The battery hatch of a drone is opened before every flight and must keep out rain and dust. This part seals the lid to the body's rim. Datum: centre of the hatch, on the rim's face, y towards the hinge.

- Hatch: radius 121 mm, cut by a flat at y = 116, with 30 mm corners.
- The rim is flat out to radius 131.
- The closed lid's underside stands 3.6 mm above the rim. It covers from 2 mm inside the hatch's edge out to radius 129.5.
- The hinge leaves begin at y = 121.8 and span x = ±18.
- Hinge and two hand latches together may be loaded with 80 N.
- 100 a year.

The closing force decides the material: soft closed-cell foam, under 20 kPa at a quarter squeeze. The strip is 4 mm wide and about 770 mm round, so at that limit it pushes with about 3,080 mm² x 0.02 MPa = 62 N. The closed lid squeezes it a little further, by 28 %, which makes about 62 N x 28 / 25 = 69 N, within the 80 N allowed.

It is 5 mm thick and is pressed to 3.6, a squeeze of 28 %. That leaves some travel for an uneven rim.

The outline follows the hatch, from 0.3 to 4.3 mm outside its edge. On the flat side it ends at y = 120.3, 1.5 mm short of the hinge, so the seal runs past the hinge unbroken. Cutting it by laser from sheet as one closed ring needs no tool and leaves no butt joint to leak.

The part in build123d (millimetres):

```python
"""Lid gasket. Soft closed-cell foam, under 20 kPa at 25 %: hinge and latches share up to about 70 N"""

from build123d import *

HATCH_R = 121
HATCH_FLAT = 116
GASKET_EDGES = (0.3, 4.3)
FOAM_T = 5


def hatch(grow=0):
    """The opening under the lid, with a flat for the hinge."""
    with BuildSketch() as opening:
        Circle(HATCH_R + grow)
        with Locations((0, HATCH_FLAT + grow)):
            Rectangle(2 * HATCH_R, HATCH_R, align=(Align.CENTER, Align.MIN), mode=Mode.SUBTRACT)
        fillet(opening.vertices().group_by(Axis.Y)[-1], 30 + grow)
    return opening.sketch


with BuildPart() as gasket:
    with BuildSketch():
        add(hatch(GASKET_EDGES[1]))
        add(hatch(GASKET_EDGES[0]), mode=Mode.SUBTRACT)
    extrude(amount=FOAM_T)  # squeezed to the gap under the lid

result = gasket.part
```
